Front cover of a 50 mm bore air cylinder. It guides the 20 mm rod and hangs the cylinder on a fixture pin. Datum: the pin, x rearward, rod axis 35 above.

- Fixture lug 16.5 thick, 30 wide, round-ended, 12 pin, rocking 15° each way. Ears within 38.
- Tube: 58 outside, starts at x = 22, female M52 x 1, O-ring 49 x 2. Piston stops at x = 31.
- Bought: rod bush 20 x 23 x 15, pivot bushes 12 x 15 x 10, rod seal 20 x 26, coil scraper, one-way seal 20 x 28 x 6.
- R 1/4 ports, top and sides, x = 3.
- Exhaust needle M6 x 0.5: x = 11.5, 45° off top, 4 mm seat at radius 14; O-ring 5 x 1 in a 7 mm bore, kept in by a retaining ring DIN 472 8 x 0.8.
- M4 switch-rod seats: x = 16.5, radius 27.7, 22.5° from each port.
- Four M5, 28 square, in front.

Air 1.0 MPa; pin load 2.1 kN; weld spatter. 4,000 yearly.

Ears, ring, nose and bosses in one piece would waste most of a solid block, and 4,000 a year pays for a die. So it is a gravity die casting in A356. The die opens along the rod: outer faces draft at least 1°, the core pin draws out through the nose, and a blade forms the fork. Most working faces carry about 1 mm of stock.

The fork gap is 16.6 mm, and below the ring it runs right through the ears so that the lug can rock. Each ear is about 10.7 mm thick with 7.5 mm of wall round its bush: 1,050 N / (2 × 7.5 × 10.7) = 6.5 MPa.

Port air drops through 5 mm galleries into a 23.6 mm room round the rod and passes the one-way seal. Exhaust takes a 4.5 mm drilling from the spigot's face to the needle. The galleries start in the port floors, so they cut no sealing thread.

CAD program (CadQuery, mm):

```python
"""Rod cover. Air comes in past the check seal, and goes out through the link and the speed needle.

The origin is on the rod's axis, 35 above the pin. Angles count from the top toward -Y."""

import cadquery as cq
from math import cos, radians, sin, sqrt, tan

ROD_D = 20
PIVOT_DROP = 35
FORK_W, FORK_GAP, EYE_R = 38, 16.6, 15  # the gap takes the 16.5 lug
LEAD_IN = 0.5
TUBE_FRONT = 22
SPIGOT_D = 52
SPIGOT_L = 9
SPIGOT_CHAMFER = 0.7
GASKET_ROOT_D = 49.8
GASKET_GROOVE_W = 2.7
GASKET_LAND_D = 52.9
GASKET_LAND_L = 1
THREAD_START = GASKET_LAND_L + GASKET_GROOVE_W
COVER_D, COVER_FACE, COVER_EDGE_R, PARTING_X = 60, 0, 1.8, 3
DRAFT, CORE_DRAFT, STOCK = 1.5, 1.7, 1
PORT_BOSS_X, TOP_BOSS_NOSE_W, TOP_BOSS_W, SIDE_BOSS_TOP = -8, 11.6, 19.6, 10
NOSE_X, NOSE_D, NOSE_ROOT_D = -27, 30, 31
BOSS_X, BOSS_PITCH, BOSS_D, BOSS_DRAFT, BOSS_BLEND, ROOT_BLEND = -23.5, 28, 9.8, 1.2, 2.5, 1.2
EAR_REAR, EAR_KNEE, EAR_DRAFT, EAR_EDGE_R, EAR_BLEND = 19, -40.5, 1, 1.5, 1
WEB_TOE, LUG_X, LUG_Y, LUG_Z, LUG_H = (7, -24.5), -12.5, 22.5, -17.5, 3.4
LABEL_W, LABEL_H, LABEL_Z, LABEL_MARK_Z, LABEL_MARK_D, MARK_D, MARK_DEPTH = 7, 8, 22.3, 24, 3.6, 4.6, 0.3
EJECTOR_MARKS = [(-EYE_R, 13.2, -31), (PORT_BOSS_X, 23, -4)]
CHUCK_D, CHUCK_END = 48, -16
BOSS_THREAD, BOSS_THREAD_L, BOSS_DRILL_L = 5, 9, 11.5  # four M5 for a limit switch base
SLOT_ROOF, SLOT_END, SLOT_R, SLOT_THROUGH = -16.5, 20, 5.5, -30  # below the ring the gap runs right through the ears
NOTCH_X, NOTCH_Y, NOTCH_Z, NOTCH_D = 16, 18.5, -21.5, 3.5
MOUTH_D, SCRAPER_GROOVE_D, SCRAPER_X, SCRAPER_GROOVE_W, LAND_D = 22.5, 24.5, -25.8, 1.85, 21
SEAL_GROOVE_D, SEAL_X, SEAL_GROOVE_W = 26, -21, 5.5
BUSH_D = 23
BUSH_X = -14
ROOM_D, ROOM_X = 23.6, 2  # the room round the rod joins the three ports
CHECK_SEAT_X, FRONT_LINK_R = 24.5, 20
CORE_END = 20  # the rest of the bore is drilled
PIVOT_BUSH_D = 15
FLAT_R, FLAT_END = 28.8, 20.3
POCKET_D = 18
CASE_SECTION = 4
PORT_D = 13.157
PORT_DRILL = 11.5
PORT_THREAD_L = 12
PORT_L = 14.2
PORT_MOUTH_D = 15
PORT_ANGLES = (0, 90, -90)
FRONT_PORT_X = 3
GALLERY_D = 5
GALLERY_SHIFT = 2
LINK_D = 4.5
NEEDLE_ANGLE = 45
FRONT_NEEDLE_X = 11.5
NEEDLE_MOUTH_D = 8
NEEDLE_MOUTH_R = 28.5
RING_GROOVE_D = 8.4
RING_GROOVE_W = 0.9
RING_GROOVE_R = 26.6
NEEDLE_BORE, NEEDLE_LEAD_D, NEEDLE_LEAD_ANGLE, NEEDLE_REAM_END, NEEDLE_BORE_DRILL, NEEDLE_FLOOR = 7, 7.7, 30, 22.6, 6.8, 22.1
NEEDLE_THREAD, NEEDLE_PITCH, NEEDLE_TAP_END, SEAT_D, SEAT_R = 6, 0.5, 16.5, 4, 14
RAIL_ANGLE = NEEDLE_ANGLE / 2
RAIL_FRONT = 16.5
RAIL_SEAT_D = 7
RAIL_SEAT_R = 27.7
RAIL_TAP_L = 6
RAIL_DRILL_L = 7.2
M4 = 4
TAP_DRILL = {M4: 3.3, BOSS_THREAD: 4.2}
DRILL_POINT = 0.3  # of the diameter, at 118 degrees


def slope(degrees):
    return tan(radians(degrees))


def outline(points):
    """A closed polygon; a third number rounds that corner."""
    sketch = cq.Sketch().face(cq.Wire.makePolygon([cq.Vector(*p[:2]) for p in points], close=True))
    for u, v, radius in (p for p in points if len(p) == 3):
        sketch = sketch.vertices(cq.selectors.NearestToPointSelector((u, v, 0))).fillet(radius).reset()
    return sketch


def rounded(width, height, radius):
    """A rectangle with round corners."""
    return cq.Sketch().rect(width, height).vertices().fillet(radius).reset()


def about_x(stations):
    """The half section through stations (x, diameter), revolved about X."""
    section = outline([(x, d / 2, *radius) for x, d, *radius in stations])
    return cq.Workplane("XY").placeSketch(section).revolve(360, (0, 0, 0), (1, 0, 0))


def groove(start, width, land_d, root_d):
    return [(start, land_d), (start, root_d), (start + width, root_d), (start + width, land_d)]


def spoke(x, angle, r=0):
    """A place round the body, with its Z pointing away from the rod."""
    return cq.Location((x, 0, 0), (1, 0, 0), angle) * cq.Location((0, 0, r))


def round_tool(stations):
    """The room that a drill or a stepped tool leaves, about Z."""
    section = [(0, stations[0][0]), *[(d / 2, z) for z, d in stations]]
    if stations[-1][1]:
        section.append((0, stations[-1][0]))
    return cq.Workplane("XZ").polyline(section).close().revolve(360, (0, 0, 0), (0, 1, 0)).val()


def blind_hole(d, depth):
    return round_tool([(0, d), (-depth, d), (-depth - DRILL_POINT * d, 0)])


def tapped_hole(d, thread_l, drill_l):
    core = TAP_DRILL[d]
    return round_tool([(0, d + 0.6), (-0.3, d), (-thread_l, d), (-thread_l, core), (-drill_l, core), (-drill_l - DRILL_POINT * core, 0)])


def fork_hole(d):
    """Through both ears of a fork, along Y, with a lead-in at each end."""
    half = [(FORK_W / 2 + LEAD_IN, d + 4 * LEAD_IN), (FORK_W / 2 - LEAD_IN, d)]
    return round_tool([*half, *[(-z, across) for z, across in reversed(half)]]).moved(spoke(0, 90))


def port_hole():
    mouth = (PORT_MOUTH_D - PORT_D) / 2
    return round_tool([(0.2, PORT_MOUTH_D + 0.4), (-mouth, PORT_D), (-PORT_THREAD_L, PORT_D), (-PORT_THREAD_L, PORT_DRILL), (-PORT_L, PORT_DRILL)])


NEEDLE_LEAD_END = RING_GROOVE_R - (NEEDLE_LEAD_D - NEEDLE_BORE) / 2 / slope(NEEDLE_LEAD_ANGLE)
NEEDLE_THREAD_TOP = NEEDLE_FLOOR - DRILL_POINT * (NEEDLE_BORE_DRILL - NEEDLE_THREAD)
SEAT_END = POCKET_D / 2 - 1


def needle_hole():
    """Mouth, ring groove, lead-in, the seal's reamed bore, thread, chamber and reamed seat. The seal passes mouth and groove without touching."""
    core, rim = NEEDLE_THREAD - NEEDLE_PITCH, COVER_D / 2
    return round_tool([(rim, NEEDLE_MOUTH_D + 2 * (rim - NEEDLE_MOUTH_R)), (NEEDLE_MOUTH_R, NEEDLE_MOUTH_D),
                       *groove(RING_GROOVE_R + RING_GROOVE_W, -RING_GROOVE_W, NEEDLE_MOUTH_D, RING_GROOVE_D)[:3], (RING_GROOVE_R, NEEDLE_LEAD_D),
                       (NEEDLE_LEAD_END, NEEDLE_BORE), (NEEDLE_REAM_END, NEEDLE_BORE), (NEEDLE_REAM_END, NEEDLE_BORE_DRILL), (NEEDLE_FLOOR, NEEDLE_BORE_DRILL),
                       (NEEDLE_THREAD_TOP, NEEDLE_THREAD), (NEEDLE_TAP_END, NEEDLE_THREAD), (NEEDLE_TAP_END, core), (SEAT_R, core), (SEAT_R, SEAT_D), (SEAT_END, SEAT_D)])


def rail_seat():
    floor = RAIL_SEAT_R - RAIL_DRILL_L
    return round_tool([(COVER_D / 2 + 1, RAIL_SEAT_D), (RAIL_SEAT_R, RAIL_SEAT_D), (RAIL_SEAT_R, M4), (RAIL_SEAT_R - RAIL_TAP_L, M4),
                       (RAIL_SEAT_R - RAIL_TAP_L, TAP_DRILL[M4]), (floor, TAP_DRILL[M4]), (floor - DRILL_POINT * TAP_DRILL[M4], 0)])


def drilling(start, end):
    """From start until its full diameter reaches end, as (start, direction, depth)."""
    start, end = (cq.Vector(*place.toTuple()[0]) for place in (start, end))
    return start, (end - start).normalized(), (end - start).Length


def drilled(d, start, way, depth):
    return blind_hole(d, depth).moved(cq.Location(cq.Plane(origin=start, normal=way * -1)))


def gallery(port_x, port_r, angle, end_r):
    """Straight on from a port's floor."""
    return blind_hole(GALLERY_D, port_r - end_r).moved(spoke(port_x + GALLERY_SHIFT, angle, port_r))


def cover_holes(port_x, port_r, needle_x, rail_x):
    """Three ports, the speed needle's bore and three seats for the switch rod."""
    return [*[port_hole().moved(spoke(port_x, a, port_r)) for a in PORT_ANGLES],
            *[rail_seat().moved(spoke(rail_x, a + RAIL_ANGLE)) for a in PORT_ANGLES],
            needle_hole().moved(spoke(needle_x, NEEDLE_ANGLE))]


def spigot(shoulder, way, shim=0):
    """Stations from a cover's shoulder over the land, the gasket groove and the thread to the spigot's face."""
    return [(shoulder + way * s, d) for s, d in [(0, GASKET_LAND_D), *groove(shim + GASKET_LAND_L, GASKET_GROOVE_W, GASKET_LAND_D, GASKET_ROOT_D)[:3],
                                                  (shim + THREAD_START, SPIGOT_D), (SPIGOT_L - SPIGOT_CHAMFER, SPIGOT_D), (SPIGOT_L, SPIGOT_D - 2 * SPIGOT_CHAMFER)]]


def case_seat(face, floor, shaft_d):
    """Stations of the seat for a lip ring's case, from its lead-in to its floor."""
    d = shaft_d + 2 * CASE_SECTION
    return [(face, d + 0.6), (face + (0.3 if floor > face else -0.3), d), (floor, d)]


def cover_rim(x):
    return COVER_D - 2 * abs(x - PARTING_X) * slope(DRAFT)


def cover_ring():
    """The drafted ring, with the three port bosses on its front."""
    front, back, far = PORT_BOSS_X, TUBE_FRONT + STOCK, COVER_D / 2 + 3
    nose, waist = TOP_BOSS_NOSE_W / 2, TOP_BOSS_W / 2
    half = [(front, nose, 2.2), (front + waist - nose - 0.6, waist - 0.6, 3), (COVER_FACE, waist, 2), (COVER_FACE, far), (back + 1, far)]
    top = outline([*half, *[(x, -y, *r) for x, y, *r in reversed(half)]])
    sides = outline([(front, -far), (front, SIDE_BOSS_TOP - 2.8, 7), (COVER_FACE, SIDE_BOSS_TOP, 1.5), (COVER_FACE, SIDE_BOSS_TOP + 3),
                     (COVER_FACE + 1, SIDE_BOSS_TOP + 3), (COVER_FACE + 1, -far)])
    ring = (
        cq.Workplane("XY").placeSketch(top).extrude(far, both=True)
        .union(cq.Workplane("XZ").placeSketch(sides).extrude(far, both=True))
        .intersect(about_x([(front - 1, 0), *[(x, cover_rim(x)) for x in (front - 1, PARTING_X, back)], (back, 0)]))
    )
    rim = ring.faces("%CONE").faces("<X")
    return rim.edges().filter(lambda e: e.BoundingBox().xmax < COVER_FACE + 0.1).fillet(COVER_EDGE_R)


def cover_nose():
    """The nose with its four screw bosses."""
    length, tip = PARTING_X - STOCK - BOSS_X, BOSS_PITCH / sqrt(2)

    def at(angle, along, across):
        c, s = cos(radians(angle)), sin(radians(angle))
        return along * c - across * s, along * s + across * c

    def section(plane, growth):
        """Round the four bosses, with a blend on each side down to the root circle."""
        root, half, blend = NOSE_ROOT_D / 2 + growth, BOSS_D / 2 + growth, BOSS_BLEND - growth
        reach = sqrt((root + blend) ** 2 - (half + blend) ** 2)
        foot, foot_half = (v * root / (root + blend) for v in (reach, half + blend))
        plane = plane.moveTo(*at(45, reach, -half))
        for a in (45, 135, 225, 315):
            plane = (
                plane.lineTo(*at(a, tip, -half))
                .tangentArcPoint(at(a, tip, half), relative=False)
                .lineTo(*at(a, reach, half))
                .tangentArcPoint(at(a, foot, foot_half), relative=False)
                .tangentArcPoint(at(a + 90, foot, -foot_half), relative=False)
                .tangentArcPoint(at(a + 90, reach, -half), relative=False)
            )
        return plane.close()

    front = section(cq.Workplane("YZ", origin=(BOSS_X, 0, 0)), 0)
    return section(front.workplane(offset=length), length * slope(BOSS_DRAFT)).loft(ruled=True)


def cover_ears():
    """Both ears as one block."""
    top, half = -BOSS_PITCH / 2, FORK_W / 2
    sides = [(x, half - abs(x - PARTING_X) * slope(EAR_DRAFT)) for x in (-EYE_R - 1, PARTING_X, EAR_REAR + 1)]
    eye = [(EYE_R * cos(radians(a)), EYE_R * sin(radians(a)) - PIVOT_DROP) for a in (180, 224, 268)]
    ears = (
        cq.Workplane("XZ")
        .moveTo(*eye[0])
        .threePointArc(eye[1], eye[2])
        .lineTo(PARTING_X, -PIVOT_DROP - EYE_R - 0.1)
        .lineTo(EAR_REAR, EAR_KNEE)
        .lineTo(EAR_REAR, top)
        .lineTo(-EYE_R, top)
        .close()
        .extrude(FORK_W, both=True)
        .intersect(cq.Workplane("XY").placeSketch(outline([*sides, *[(x, -y) for x, y in reversed(sides)]])).extrude(COVER_D, both=True))
    )

    def outer(edge):
        c = edge.Center()
        return abs(c.y) > half - 1 and abs(c.x - PARTING_X) > 0.01 and c.z < top - 1

    return ears.edges().filter(outer).fillet(EAR_EDGE_R)


def slot_core():
    """The die's blade between the ears."""
    height = PIVOT_DROP + 10
    return (
        cq.Workplane("YZ", origin=(BOSS_X - 1, 0, SLOT_ROOF - STOCK - height / 2))
        .placeSketch(rounded(FORK_GAP - 2 * STOCK, height, 3))
        .extrude(EAR_REAR + 0.4 - BOSS_X + 1, taper=DRAFT)
    )


def bore_core():
    """The core pin, which draws out through the nose."""
    front, d = NOSE_X - STOCK, LAND_D - 2 * STOCK
    return about_x([(front, 0), (front, d), (CORE_END, d - 2 * slope(CORE_DRAFT) * (CORE_END - front), 5), (CORE_END, 0)])


def blended(a, b, radius):
    """Both bodies in one, with a fillet along the edges where they meet."""
    def shared(edge):
        middle = cq.Vertex.makeVertex(*edge.positionAt(0.5).toTuple())
        return max(a.val().distance(middle), b.val().distance(middle)) < 0.001

    return a.union(b).edges().filter(shared).fillet(radius)


def cover_casting():
    """The rod cover as it leaves the die, which opens along the rod."""
    back, centre = TUBE_FRONT + SPIGOT_L + STOCK, BOSS_PITCH / 2
    casting = blended(cover_ring(), cover_nose(), ROOT_BLEND)
    casting = blended(casting, cover_ears(), EAR_BLEND)
    # webs from the lower bosses to the ears, and a lug beside each
    web = [(centre + 2.5, -centre - 3.5), WEB_TOE]
    web = [*[(-y, z) for y, z in web], *reversed(web), (0, 0)]
    web_l = -EYE_R - BOSS_X + 1
    casting = casting.union(
        cq.Workplane("YZ", origin=(BOSS_X + web_l, 0, 0))
        .polyline(web).close()
        .offset2D(web_l * slope(BOSS_DRAFT), "intersection")
        .workplane(offset=-web_l)
        .polyline(web).close()
        .loft(ruled=True)
    )
    casting = casting.union(
        cq.Workplane(cq.Plane((PORT_BOSS_X + 2, 0, LUG_Z), (0, 1, 0), (-1, 0, 0)))
        .placeSketch(rounded(2 * LUG_Y, LUG_H + 0.6, 1.4))
        .extrude(PORT_BOSS_X + 2 - LUG_X, taper=3)
    )
    # stock for the nose and the spigot
    casting = casting.union(about_x([(NOSE_X - STOCK, 0), (NOSE_X - STOCK, NOSE_D + 0.6), (BOSS_X, NOSE_D + 0.85), (BOSS_X, 0)]))
    casting = casting.union(about_x([(TUBE_FRONT, 0), (TUBE_FRONT, SPIGOT_D + 2 * STOCK + 0.6), (back, SPIGOT_D + 2 * STOCK), (back, 0)]))
    casting = casting.cut(bore_core()).cut(slot_core())
    # the label's recess and the ejector marks
    marks = [
        cq.Workplane("YZ", origin=(PORT_BOSS_X, 0, LABEL_Z)).placeSketch(rounded(LABEL_W, LABEL_H, 1)),
        *[cq.Workplane("YZ", origin=(x, 0, 0)).pushPoints([(y, z), (-y, z)]).circle(MARK_D / 2) for x, y, z in EJECTOR_MARKS],
        cq.Workplane("YZ", origin=(PORT_BOSS_X + MARK_DEPTH, 0, LABEL_MARK_Z)).circle(LABEL_MARK_D / 2),
    ]
    for mark in marks:
        casting = casting.cut(mark.extrude(MARK_DEPTH, taper=10))
    return casting


COVER_NOSE = [(NOSE_X, NOSE_D - 2), (NOSE_X + 1, NOSE_D), (BOSS_X, NOSE_D), (BOSS_X, CHUCK_D), (CHUCK_END, CHUCK_D)]
COVER_MOUTH = [(NOSE_X, MOUTH_D + 0.6), (NOSE_X + 0.3, MOUTH_D), (SCRAPER_X, MOUTH_D), (SCRAPER_X, SCRAPER_GROOVE_D),
               (SCRAPER_X + SCRAPER_GROOVE_W, SCRAPER_GROOVE_D), (SCRAPER_X + SCRAPER_GROOVE_W, LAND_D)]
COVER_SEAT = [(BUSH_X, LAND_D), (BUSH_X, BUSH_D), (ROOM_X - 1, BUSH_D), (ROOM_X, ROOM_D), (CHECK_SEAT_X, ROOM_D), *reversed(case_seat(TUBE_FRONT + SPIGOT_L, CHECK_SEAT_X, ROD_D))]
FRONT_LINK = drilling(spoke(TUBE_FRONT + SPIGOT_L, NEEDLE_ANGLE, FRONT_LINK_R), spoke(FRONT_NEEDLE_X, NEEDLE_ANGLE, NEEDLE_TAP_END))

far, face = COVER_D + 2, TUBE_FRONT + SPIGOT_L
cover = cover_casting()
# turned: the nose and the chucking diameter, the spigot, and the bore with its grooves
cover = cover.cut(about_x([(NOSE_X - 2, 0), (NOSE_X, 0), *COVER_NOSE, (CHUCK_END, far), (NOSE_X - 2, far)]))
cover = cover.cut(about_x([(TUBE_FRONT, far), *spigot(TUBE_FRONT, 1), (face, 0), (face + 2, 0), (face + 2, far)]))
cover = cover.cut(about_x([(NOSE_X, 0), *COVER_MOUTH, *groove(SEAL_X, SEAL_GROOVE_W, LAND_D, SEAL_GROOVE_D), *COVER_SEAT, (face, 0)]))
# the fork and the seats of its bushes
cover = cover.cut(
    cq.Workplane("XY", origin=(SLOT_END - COVER_D / 2, 0, SLOT_ROOF))
    .placeSketch(rounded(COVER_D, FORK_GAP, SLOT_R))
    .extrude(-COVER_D)
)
cover = cover.cut(cq.Workplane("XY", origin=(0, 0, SLOT_THROUGH)).rect(COVER_D, FORK_GAP).extrude(-COVER_D))
cover = cover.cut(fork_hole(PIVOT_BUSH_D).moved(cq.Location((0, 0, -PIVOT_DROP))))
notch = cq.Workplane("XY").circle(NOTCH_D / 2).extrude(EYE_R).val()
for a in PORT_ANGLES[1:]:
    cover = cover.cut(notch.moved(cq.Location((0, 0, NOTCH_Z)) * spoke(NOTCH_X, a, NOTCH_Y)))
# the flat round the needle, the tapped bosses and the air ways
flat_l = FLAT_END - COVER_FACE + 1
flat = cq.Workplane("XY").box(flat_l, 20, 3, centered=(False, True, False)).translate((-flat_l, 0, 0)).val()
cover = cover.cut(flat.moved(spoke(FLAT_END, NEEDLE_ANGLE, FLAT_R)))
boss_hole = tapped_hole(BOSS_THREAD, BOSS_THREAD_L, BOSS_DRILL_L)
cover = cover.cut(
    cq.Workplane(cq.Plane((BOSS_X, 0, 0), (0, 1, 0), (-1, 0, 0)))
    .rarray(BOSS_PITCH, BOSS_PITCH, 2, 2)
    .eachpoint(lambda loc: boss_hole.moved(loc), True)
)
start, way, depth = FRONT_LINK
for hole in [*cover_holes(FRONT_PORT_X, COVER_D / 2, FRONT_NEEDLE_X, RAIL_FRONT),
             *[gallery(FRONT_PORT_X, COVER_D / 2, a, ROD_D / 2) for a in PORT_ANGLES],
             drilled(LINK_D, start - way, way, depth + 1)]:
    cover = cover.cut(hole)

result = cover
```
